This piece joins a truck's boom to the two roller carriers on which it travels sideways. Heights are from the carrying rollers' axis, widths from the boom's middle.

In front, the boom's two 8 mm side plates end on it, 47 to 55 out, and two bearing blocks, 94 wide, at heights -150 to -110 and 281 to 321. Against each side plate's inner face two 12 mm ribs end on it too, 35 to 47 out, at heights 20 to 120 and 178 to 278. Behind, the carriers, each 80 wide and centred 48 out, bear on it from 50 to 220 up.

Each carrying roller turns on a 40 mm pin, 48 out. The carrier holds the pin's rear end; this piece must hold the front end, where 14 mm of pin are left. Two hoses and a cable, stacked 38 mm high and up to 16 wide, pass 38 right of the middle, 150 up.

Racks leave free from -154 to 325 up, and the frame's ends 108 either side. Each carrier brings 13 kN m from a load ahead, and each pin 11 kN. Yearly: 400.

The carriers' moment arrives as push and pull over 170 mm of height: at least 13 / 0.17 = 76 kN. Each carrier's middle is 48 mm out and that of each side plate with its ribs 45, so the force passes almost straight through, and the plate is hardly bent. 15 mm of S355 will do, cut flat and welded to both.

The plate is 176 mm wide, to the carriers' outer faces, and 472 high, from the lower block's underside to the upper one's top. That leaves about 4 mm to each rack.

Two 40.2 mm holes take the pins' front ends, so each roller is held on both sides. The bearing pressure is at most 11 kN / (40 x 14 mm) = 20 MPa.

A rounded slot, 20 x 48 mm, passes the hoses and the cable in one row. It lies in front of the right carrier, away from the pin holes and between the ribs.

CAD program (CadQuery, mm):

```python
"""Boom back: x points right, y up and z to the rear, with the front face on z = 0.

The carrying rollers' axis is at y = 354.7.
"""

import cadquery as cq

SIDES = (1, -1)
BEAM, BEAM_LOW, BEAM_TOP, TRACK = (140, 100, 15), 200, 680, (30, 10)
SMALL_ROLLER = (40, 89.4, 30)
GUIDE_X = 48
CARRIER_T = 80
CARRY_Z = BEAM_LOW + BEAM[1] + TRACK[1] + SMALL_ROLLER[1] / 2
LINK_D = 40
LOOP_R = 90
TRAY_T = 5
LINE_X = 38
LOOP_LOW = BEAM_LOW + BEAM[1] + TRAY_T + LINK_D / 2
LOOP_TOP = LOOP_LOW + 2 * LOOP_R
BOOM_PLATE_T = 15
BLOCK_H = 40
BUSH = (65, 72, 82, 4)
BLOCK_LOWS = (BEAM_LOW + BUSH[3] + 0.2, BEAM_TOP - BUSH[3] - 0.2 - BLOCK_H)


def slot(u, v, long, wide):
    """A cutter for a rounded opening right through the plate."""
    return (
        cq.Workplane("XY")
        .center(u, v)
        .rect(long, wide)
        .extrude(BOOM_PLATE_T)
        .edges("|Z")
        .fillet(min(long, wide) / 2 - 1)
    )


plate = (
    cq.Workplane("XY", origin=(0, BLOCK_LOWS[0], 0))
    .box(
        2 * GUIDE_X + CARRIER_T,
        BLOCK_LOWS[1] + BLOCK_H - BLOCK_LOWS[0],
        BOOM_PLATE_T,
        centered=(True, False, False),
    )
    .edges("|Z")
    .fillet(10)
)

rollers = (
    cq.Workplane("XY")
    .pushPoints([(s * GUIDE_X, CARRY_Z) for s in SIDES])
    .circle((SMALL_ROLLER[0] + 0.2) / 2)
    .extrude(BOOM_PLATE_T)
)
plate = plate.cut(rollers)
plate = plate.cut(slot(LINE_X, LOOP_TOP, 20, LINK_D + 8))  # hoses and cable

result = plate
```
